- Seat on the side of a wall box for a sliding clamp that holds the lid shut.
- Datum: axis of the clamp's M5 screw, at the plane where the clamp's foot sits.
- Box wall: flat, 15.5 mm from the axis, from 1.8 mm above the seat downward.
- Clamp: 25.2 mm wide; slides 8 mm straight away from the wall and must stay square to it.
- Lid lip: comes within 6 mm of the axis on the wall side, its underside 7 mm above the seat.
- Load: the lid lifts the clamp with 41 N, acting 8 to 10 mm from the axis towards the wall. The screw, held by a thread under the seat, pulls up to 500 N.
- Splashes. 2,400 a year.

The clamp needs a shelf, a way to hold it to the wall and something to guide it. All three come from one laser-cut piece of 2 mm DC01: a leg folded down and two guides folded up.

The leg is 21 mm wide and reaches 26 mm below the seat, for spot welds to the wall. The lid's 41 N acts up to 6.5 mm from the leg's middle: 267 N mm, or 19 N/mm² in the 21 x 2 mm section. The screw's 500 N stays between clamp, shelf and the nut welded beneath.

The guides stand 26 mm apart, which leaves the clamp 0.8 mm of play. They are 6 mm high and so pass 1 mm under the lid's lip. They start 3 mm clear of the leg's bend, so the folds do not run into each other. The 5.5 mm screw hole is well clear of every bend.

The part in CadQuery (millimetres):

```python
"""Clamp bracket."""

import cadquery as cq

WIDTH = 152.4
PLATE = 2
BEND = 1.5
LEAF_T = 1.5
LID_X = WIDTH / 2 + LEAF_T + PLATE
CLAMP_X = LID_X + 12
BRACKET_W = 30
BRACKET_H = 26
LEG_W = 21
GUIDE_H = 6
GUIDE_IN = 9
TAIL = 6.5
SLOT_W = 5.5

BRACKET_BACK = (WIDTH + PLATE) / 2 - CLAMP_X
BRACKET_LINE = [
    (BRACKET_BACK - PLATE / 2, -BRACKET_H),
    (BRACKET_BACK - PLATE / 2, 0),
    (TAIL, 0),
    (TAIL, -PLATE),
    (BRACKET_BACK + PLATE / 2, -PLATE),
    (BRACKET_BACK + PLATE / 2, -BRACKET_H),
]
GUIDE_LINE = [
    (-BRACKET_W / 2, GUIDE_H),
    (-BRACKET_W / 2, -PLATE),
    (BRACKET_W / 2, -PLATE),
    (BRACKET_W / 2, GUIDE_H),
    (BRACKET_W / 2 - PLATE, GUIDE_H),
    (BRACKET_W / 2 - PLATE, 0),
    (-BRACKET_W / 2 + PLATE, 0),
    (-BRACKET_W / 2 + PLATE, GUIDE_H),
]

# U-shaped guide: inner bends, outer bends, then the free corners
guide = (
    cq.Workplane("YZ", origin=(-GUIDE_IN, 0, 0))
    .polyline(GUIDE_LINE)
    .close()
    .extrude(GUIDE_IN + TAIL)
    .edges("|X")
    .edges("<<Z[1]")
    .fillet(BEND)
    .edges("|X")
    .edges("<Z")
    .fillet(BEND + PLATE)
    .edges("|Y")
    .edges(">Z")
    .fillet(1)
)

# folded leg: inner bend, then outer bend
leg = (
    cq.Workplane("XZ")
    .polyline(BRACKET_LINE)
    .close()
    .extrude(LEG_W / 2, both=True)
    .edges("|Y")
    .edges("<<X[1]")
    .edges(">Z")
    .fillet(BEND)
    .edges("|Y")
    .edges("<X")
    .edges(">Z")
    .fillet(BEND + PLATE)
)

hole = cq.Workplane("XY").circle(SLOT_W / 2).extrude(-PLATE)

result = guide.union(leg).cut(hole)
```
